The brush of a sweeper is a stack of ring-shaped wafers on a welded core. Four bars along the core centre the rings and turn them, and I'd like you to design the bar.

The rings have a bore of 205 mm. Each has two pins that point inward, 30 mm apart in the clear, and straddle one bar; alternate rings use opposite bars. The bars' centres lie 90.9 mm from the axis.

From the outer face of the core's first plate, three 6 mm plates begin at 495, 975 and 1,455 mm, and a 10 mm plate at 1,935 mm. A flat ring that closes the stack begins at 2,040 mm. The plates are cut to suit your bar, which is welded to them and to the ring. A jammed brush puts 900 N m on the core, spread along its length. Rings must slide on by hand after painting. 600 a year.

Diameter settles this part. At 22 mm the four bars measure 2 × (90.9 + 11) = 203.8 mm across, which leaves the rings 1.2 mm of play. That is enough to slide on over paint and little enough to run true. Between the pins there are 4 mm on each side.

Only two bars drive, so a jam puts 900 / (2 × 0.0909) = 4.95 kN on each, or 2.4 N/mm along it. Over the 480 mm between plates the moment is about 56 N m. A 3 mm wall gives a section of 753 mm³ and 74 MPa, so S355 tube does it, and solid bar would only add weight.

Precision tube is straight and round enough to use as it comes, so each bar is just sawn to 2,040 mm. It starts flush with the first plate's outer face and ends against the closing ring.

The part in CadQuery (millimetres):

```python
"""Drive bar."""

import cadquery as cq

WAFERS = 41
WAFER_H = 50
STACK_Y = -1055
STACK_END = STACK_Y + WAFERS * WAFER_H
TAKE_UP = 10  # the stack starts this far outside the first plate; a second ring, screwed on at that end, can so clamp a stack that is this much longer or shorter
CORE_Y = STACK_Y + TAKE_UP
BAR_D = 22
BAR_WALL = 3
d = BAR_D
wall = BAR_WALL
length = STACK_END - CORE_Y

result = cq.Workplane("XY").circle(d / 2).circle(d / 2 - wall).extrude(length)
```
